Design the body of a hand-held air hammer, with its handle and air passages. Datum: front face and barrel axis; sizes in mm.
- Steel cylinder, from the front: diameter 43.96 to a shoulder 64 back, then 33.96 to 144. A screw pulls it back through a 39 x 1 washer. A 4 mm pin, 4 back, stands 3 proud on top. Air enters at 77, between O-rings at 69 and 101.
- Nose guide: keyed by its groove, 11.8 wide, floor 33 below the axis.
- Handle: raked 45 degrees, foot centre 171.5 back and 112 down, with an M16 x 1.5 inlet.
- Valve, square to the handle, 32.5 up from the foot: bush 12.04 x 21.5, ports 11 forward of the inlet axis; M14 x 1 cap behind.
- Lever: 16 wide inside, on a 4 mm pin 4.5 up and 22.5 forward.
Loads: 6 bar, 150 N grip. Outdoors. 4,000 a year.

The body must be light, airtight and comfortable to hold, with an air passage that bends from handle to barrel. I cast it in A356 in a gravity die and have it heat-treated to T6. A sand core forms the passage, from a gallery round the valve bush to a 39 mm ring groove round the cylinder. The groove's ends are ramps, so the cylinder's rear O-ring slides over them.

The barrel is 58 mm wide, which leaves over 5 mm beside the 44 mm bore, even under the panels sunk 1.2 mm into its sides. That bore steps down to 34 mm at 64 mm, and the step takes the pull of the rear screw. A notch 4.4 mm wide holds the cylinder's pin.

The front face is milled back round a tongue 11 mm wide, which has 0.4 mm a side in the nose guide's groove. Scoops beside the handle's foot leave a lug 15 mm wide for the lever. The outside leans 2.5 degrees from the parting, to leave the die, and is polished.

The part in FreeCAD (millimetres):

```python
"""Housing."""

import math
import FreeCAD as App
import Part
from FreeCAD import Vector

DRAFT = 2.5
HALF_WIDTH, TOP, KEEL = 29, 33, -37
TAIL_X = 146
CAST_STOCK = 3
SEAM, BARREL_WAIST, HANDLE_WAIST = (HALF_WIDTH, 3.4, 2.5), -1, -7
BARREL_ROWS = [
    (-24, KEEL, -24, TOP, *SEAM),
    (15, KEEL, 15, TOP, *SEAM),
    (55, -36.5, 55, 32, HALF_WIDTH, 3.2, 2.5),
    (85, -31, 85, 30, 28, 2.8, 2.5),
    (108, -24.5, 108, 28, 26.5, 2.6, 2.5),
    (124, -18.5, 124, 23.5, 24.5, 2.4, 2.4),
    (135, -13.5, 135, 17, 22.5, 2.3, 2.3),
    (143, -9, 143, 10, 19.5, 2.2, 2.2),
]
NECK_X, NECK_D, TAIL_D = 100, 46, 42
PANEL_DEPTH, BARREL_PANEL_DRAFT, HANDLE_PANEL_DRAFT = 1.2, 35, 20
BARREL_PANEL, BARREL_PANEL_AT, PANEL_SLANT, PANEL_RADII = (86, 18.5), (61.5, 0), 15, (4.5, 22)
RAKE, FOOT, HANDLE_FRONT, ROOT_R, FOOT_EDGE = 45, (171.5, -112), -27, 8, 2
HANDLE_ROWS = [
    (-FOOT_EDGE, HANDLE_FRONT, -FOOT_EDGE, 14, 14.5, 4.5, 3),
    (-20, HANDLE_FRONT, -20, 12, 14, 4.5, 3),
    (-45, HANDLE_FRONT, -45, 10.5, 14, 4.5, 2.8),
    (-72, HANDLE_FRONT, -63, 10.5, 14, 4.5, 2.8),
    (-97, HANDLE_FRONT, -78, 11, 14, 4.5, 2.8),
    (-117, HANDLE_FRONT, -90, 15, 14, 4.5, 2.8),
    (-130, HANDLE_FRONT, -95, 24, 14.5, 4.5, 2.8),
    (-143, -28, -94, 35, 15, 4.5, 2.7),
    (-158, -25, -96, 50, 14, 4, 2.6),
]
HANDLE_PANEL, HANDLE_PANEL_AT = (41, 18.5, 4), (-67.5, -8.5)
NUMBER_PAD, NUMBER_PAD_AT = (25, 6, 1.5), (-62, -11.5)
SCOOP_R, SCOOP_AT, SCOOP_CORNER_R, LUG_W = 34, (-2, -49.5), 1.5, 15
GROOVE_FLOOR = -33
TONGUE_W = 11
TONGUE_L = 20
TONGUE_TOP = GROOVE_FLOOR - 0.15  # both faces are milled; the groove's floor backs the tongue against a knock
FRONT_D = 44
REAR_D = 34
SHOULDER = 64
FEED_FROM, FEED_TO, FEED_D, FEED_RAMP = 77.5, 92, 39, 8
PITCH = 1.5
PIN_D = 4
NOTCH_W, NOTCH_L, NOTCH_TOP = 4.4, 7, 27
WASHER_RECESS_D, WASHER_RECESS = 39.4, 0.7
LEAD_IN, EDGE = 1, 0.5
VALVE_U = -32.5
STEM_HOLE_D = 7.5
CHAMBER_D = 13
BUSH_D = 12
BUSH_FROM = -25.5
BUSH_TO = -4
CAP_V = 9
CAP_THREAD, CAP_PITCH, CAP_L = 14, 1, 8  # six turns, ending clear of the inlet holes
CAP_SEAT_D = 17.5
CAP_SEAL_D = 15.1
CAP_SEAL_DEPTH = 2
CAP_TAPPED_TO = CAP_V - CAP_L - 1.5 * CAP_PITCH
AIRWAY_V, AIRWAY_DS = -13.5, (8, 13)
BUSH_GALLERY_V, BUSH_GALLERY_D, BUSH_GALLERY_R = -11, 16, 3
INLET_THREAD = 16
INLET_THREAD_L = 16
INLET_TAPPED, INLET_DEPTH = INLET_THREAD_L + 1.5 * PITCH, INLET_THREAD_L + 3 * PITCH
INLET_D, INLET_HOLES, INLET_TO = 4.5, [(-1.5, -2.75), (-1.5, 2.75)], VALVE_U + 3  # v, z
INLET_SEAL_D = 17
INLET_SEAL_DEPTH = 3
PIVOT = (-4.5, -22.5)
ORIGIN, UP = Vector(0, 0, 0), Vector(0, 0, 1)
GRIP = App.Placement(Vector(*FOOT), App.Rotation(UP, -RAKE))
BARREL = App.Placement(ORIGIN, App.Rotation(Vector(1, 1, 1), 120))  # x, y, z become y, z, x
INLET = GRIP * BARREL
VALVE = GRIP * App.Placement(Vector(VALVE_U, 0, 0), App.Rotation(Vector(1, 0, 0), -90))


def placed(shape, placement):
    shape = shape.copy()
    shape.Placement = placement * shape.Placement
    return shape


def between(a, b, share):
    return [p + (q - p) * share for p, q in zip(a, b)]


def evenly(points, count):
    """So many even steps along a chain of points."""
    run = [0]
    for a, b in zip(points, points[1:]):
        run.append(run[-1] + math.dist(a, b))
    steps = []
    for k in range(count):
        s = run[-1] * k / count
        i = sum(r <= s for r in run) - 1
        steps.append(between(points[i], points[i + 1], (s - run[i]) / (run[i + 1] - run[i])))
    return [*steps, points[-1]]


def spline(points, start, end):
    """A cubic through points one parameter step apart, with its speeds at both ends."""
    last = len(points) - 1
    poles = [points[0], points[0] + start / 3, *points[1:-1], points[-1] - end / 3, points[-1]]
    for _ in range(40):  # each round brings the inner poles some four times closer
        for k in range(2, last + 1):
            before = 1 / 4 if k == 2 else 1 / 6
            after = 1 / 4 if k == last else 1 / 6
            poles[k] = (points[k - 1] - poles[k - 1] * before - poles[k + 1] * after) / (1 - before - after)
    curve = Part.BSplineCurve()
    curve.buildFromPolesMultsKnots(poles, [4] + [1] * (last - 1) + [4], [float(k) for k in range(last + 1)], False, 3)
    return curve.toShape()


def section(waist, xa, ya, xb, yb, half, full_a, full_b):
    """An upright outline from a to b, widest at y = waist. Fullness 2 is an ellipse, 4 a rounded box; both halves lean in from the parting by the draft."""
    mid = Vector(*between((xa, ya), (xb, yb), (waist - ya) / (yb - ya)))
    lean = math.tan(math.radians(DRAFT))
    quarters, ways = [], []
    for reach, full in ((Vector(xa, ya) - mid, full_a), (Vector(xb, yb) - mid, full_b)):
        slant = reach * (lean / reach.Length)
        turns = [(math.cos(k * math.pi / 400) ** (2 / full), half * math.sin(k * math.pi / 400) ** (2 / full)) for k in range(201)]
        points = [tuple(mid + (reach - slant * z) * out + UP * z) for out, z in turns]
        quarters.append([Vector(*p) for p in evenly(points, 6)])
        ways.append((UP - slant) * (quarters[-1][1] - quarters[-1][0]).Length)
    upper = spline(quarters[0] + quarters[1][-2::-1], ways[0], ways[1] * -1)
    return Part.Wire([upper, upper.mirror(ORIGIN, UP)])


def loft(sections):
    return Part.makeLoft(sections, True, False, False, 8)


def flowing(rows, waist, count):
    """A smooth body through rows, their corners eased, lofted in so many even steps."""
    for _ in range(4):
        rows = [rows[0], *(between(a, b, share) for a, b in zip(rows, rows[1:]) for share in (0.25, 0.75)), rows[-1]]
    return loft([section(waist, *row) for row in evenly(rows, count)])


def turned(profile):
    """A round body about z from its outside (diameter, z), closed on the axis at both ends."""
    points = [(0, profile[0][1]), *((d / 2, z) for d, z in profile), (0, profile[-1][1])]
    outline = Part.makePolygon([Vector(x, 0, z) for x, z in [*points, points[0]]])
    return Part.Face(outline).revolve(ORIGIN, UP, 360)


def rod(d, start, end):
    return Part.makeCylinder(d / 2, end - start, Vector(0, 0, start))


def lead_in(d, mouth, length):
    """The 30 degree cone that eases an O-ring into a bore, up to its mouth."""
    return [(d, mouth - length), (d + 2 * length * math.tan(math.radians(30)), mouth)]


def rounded(corners, radii, spread, z):
    """A closed outline with a radius for each of its corners, counterclockwise, spread outwards at a height."""
    corners = [Vector(x, y, z) for x, y in corners]
    arcs = []
    for k, radius in enumerate(radii):
        corner = corners[k]
        back = (corners[k - 1] - corner).normalize()
        ahead = (corners[(k + 1) % len(corners)] - corner).normalize()
        inward = (back + ahead).normalize()
        centre = corner + inward * (radius / math.sin(inward.getAngle(ahead)))
        arcs.append([centre + way * (radius + spread) for way in (UP.cross(back), inward * -1, ahead.cross(UP))])
    edges = []
    for k, (start, middle, end) in enumerate(arcs):
        edges.append(Part.LineSegment(arcs[k - 1][2], start).toShape())
        edges.append(Part.Arc(start, middle, end).toShape())
    return Part.Wire(edges)


def rounded_rect(width, height, radius, at):
    x, y = at
    corners = [(x + i * width / 2, y + j * height / 2) for i, j in ((-1, -1), (1, -1), (1, 1), (-1, 1))]
    return corners, [radius] * 4


def flared(outline, height, draft):
    """A drafted block that has the outline's size 1 below a height."""
    slope = math.tan(math.radians(draft))
    ends = [rounded(*outline, rise * slope, height - 1 + rise) for rise in (-3, 1.5)]
    return Part.makeLoft(ends, True, True)


def sunk(outline, body, height, draft, pad=None):
    """The hollows of a panel on both sides of a body so high, their floors following its surface. A pad is left standing."""
    hollow = flared(outline, height, draft)
    if pad is not None:
        hollow = hollow.cut(flared(pad, height, -draft))
    hollow = hollow.cut(body.translated(Vector(0, 0, -PANEL_DEPTH)))
    return [hollow, hollow.mirror(ORIGIN, UP)]


def housing_form():
    """The housing's outside as cast, with stock at its three ends."""
    barrel, handle = flowing(BARREL_ROWS, BARREL_WAIST, 20), flowing(HANDLE_ROWS, HANDLE_WAIST, 24)
    _, front, _, back, half, *full = HANDLE_ROWS[0]
    foot = loft([
        section(HANDLE_WAIST, u, front + less, u, back - less, half - less, *full)
        for u, less in ((-FOOT_EDGE, 0), (0, 1), (CAST_STOCK / 2, 3))
    ])

    x, y, slant = BARREL_PANEL[0] / 2, BARREL_PANEL[1] / 2, PANEL_SLANT / 2
    corners = [(-x - slant, y), (-x + slant, -y), (x + slant, -y), (x - slant, y)]
    barrel_panel = [(BARREL_PANEL_AT[0] + i, BARREL_PANEL_AT[1] + j) for i, j in corners], PANEL_RADII * 2
    handle_panel = rounded_rect(*HANDLE_PANEL, HANDLE_PANEL_AT)
    number_pad = rounded_rect(*NUMBER_PAD, NUMBER_PAD_AT)
    panels = sunk(barrel_panel, barrel, HALF_WIDTH, BARREL_PANEL_DRAFT)
    panels += [placed(hollow, GRIP) for hollow in sunk(handle_panel, handle, half, HANDLE_PANEL_DRAFT, number_pad)]

    flare = HALF_WIDTH * math.tan(math.radians(2 * DRAFT))
    scoop = Part.makeCone(SCOOP_R, SCOOP_R + flare, HALF_WIDTH, Vector(*SCOOP_AT, LUG_W / 2))
    scoop = scoop.makeFillet(SCOOP_CORNER_R, [min(scoop.Edges, key=lambda edge: edge.CenterOfMass.z)])
    scoops = [placed(hollow, GRIP) for hollow in (scoop, scoop.mirror(ORIGIN, UP))]

    neck = placed(turned([(NECK_D, NECK_X), (TAIL_D, TAIL_X), (TAIL_D, TAIL_X + CAST_STOCK)]), BARREL)
    body = barrel.fuse(neck).removeSplitter()
    handle = placed(handle, GRIP)
    skins = [Part.makeCompound(shape.Faces) for shape in (body, handle)]

    def at_root(edge):
        """Whether an edge lies where the handle's skin meets the barrel's."""
        middle = edge.valueAt(edge.getParameterByLength(edge.Length / 2))
        spot = Part.Vertex(middle)
        return abs(middle.z) > 1 and all(spot.distToShape(skin)[0] < 0.01 for skin in skins)

    form = body.fuse(handle).removeSplitter()
    form = form.makeFillet(ROOT_R, [edge for edge in form.Edges if at_root(edge)])
    form = form.fuse(placed(foot, GRIP))
    for hollow in [*panels, *scoops]:
        form = form.cut(hollow)
    return form


def airway():
    """The cored passage from a gallery round the valve bush to a ring groove round the cylinder; O-rings slide over the groove's ramps"""
    start = GRIP.multVec(Vector(VALVE_U, AIRWAY_V, 0))
    mouth = Vector((FEED_FROM + FEED_TO) / 2, -FEED_D / 2, 0)
    way = mouth - start
    small, large = AIRWAY_DS
    groove = turned([(FEED_D - 10, FEED_FROM - FEED_RAMP), (FEED_D, FEED_FROM), (FEED_D, FEED_TO), (FEED_D - 10, FEED_TO + FEED_RAMP)])
    core = turned([(small / 2, -5), (small, -2), (large, way.Length + large)])
    gallery = Part.makeTorus(BUSH_GALLERY_D / 2 - BUSH_GALLERY_R, BUSH_GALLERY_R, Vector(0, 0, BUSH_GALLERY_V))
    return (
        placed(groove, BARREL)
        .fuse(placed(core, App.Placement(start, App.Rotation(UP, way.cross(UP), way))))
        .fuse(placed(gallery, VALVE))
    )


# The three ends are faced; the tongue is left standing to key the nose guide
tongue = Part.makeBox(TONGUE_L, 30, TONGUE_W, Vector(-TONGUE_L, TONGUE_TOP - 30, -TONGUE_W / 2))
facing = Part.makeBox(40, 100, 100, Vector(-40, -50, -50)).cut(tongue)
housing = (
    housing_form()
    .cut(facing)
    .cut(placed(rod(50, TAIL_X, TAIL_X + 5), BARREL))
    .cut(placed(rod(70, 0, 5), INLET))
)

# Cylinder seats, washer recess, and the notch for the lock pin
recess = TAIL_X - WASHER_RECESS
seats = turned([(FRONT_D, -1), (FRONT_D, SHOULDER), (REAR_D + 1.15 * LEAD_IN, SHOULDER), (REAR_D, SHOULDER + LEAD_IN),
                (REAR_D, recess), (WASHER_RECESS_D, recess), (WASHER_RECESS_D, TAIL_X + 1)])
notch_r = NOTCH_W / 2
left, right = Vector(0, NOTCH_TOP - notch_r, -notch_r), Vector(0, NOTCH_TOP - notch_r, notch_r)
sides = Part.makePolygon([left, Vector(0, 0, -notch_r), Vector(0, 0, notch_r), right])
crown = Part.Arc(right, Vector(0, NOTCH_TOP, 0), left).toShape()
notch = Part.Face(Part.Wire([*sides.Edges, crown])).extrude(Vector(NOTCH_L, 0, 0))
housing = housing.cut(placed(seats, BARREL)).cut(notch)

# Air path: inlet, bores for the valve's bush and cap, airway
housing = housing.cut(airway())
tapped, gland = INLET_THREAD - PITCH, CAP_V - CAP_SEAL_DEPTH
inlet = turned([(tapped, -INLET_DEPTH), (tapped, -INLET_TAPPED), (INLET_THREAD, -INLET_TAPPED), (INLET_THREAD, -INLET_SEAL_DEPTH),
                (INLET_SEAL_D, -INLET_SEAL_DEPTH), *lead_in(INLET_SEAL_D, 0, LEAD_IN), (INLET_SEAL_D, 1)])
housing = housing.cut(placed(inlet, INLET))
for at in INLET_HOLES:
    housing = housing.cut(placed(rod(INLET_D, INLET_TO, 0).translated(Vector(*at)), INLET))
valve = turned([(STEM_HOLE_D, HANDLE_FRONT - 1), (STEM_HOLE_D, BUSH_FROM), (BUSH_D, BUSH_FROM), (BUSH_D, BUSH_TO),
                (CHAMBER_D, BUSH_TO), (CHAMBER_D, CAP_TAPPED_TO), (CAP_THREAD, CAP_TAPPED_TO),
                (CAP_THREAD, gland), (CAP_SEAL_D, gland), *lead_in(CAP_SEAL_D, CAP_V, EDGE), (CAP_SEAT_D, CAP_V), (CAP_SEAT_D, CAP_V + 10)])
housing = housing.cut(placed(valve, VALVE))
housing = housing.cut(placed(rod(PIN_D, -LUG_W, LUG_W).translated(Vector(*PIVOT)), GRIP))

result = housing.removeSplitter()
Part.show(result)
```
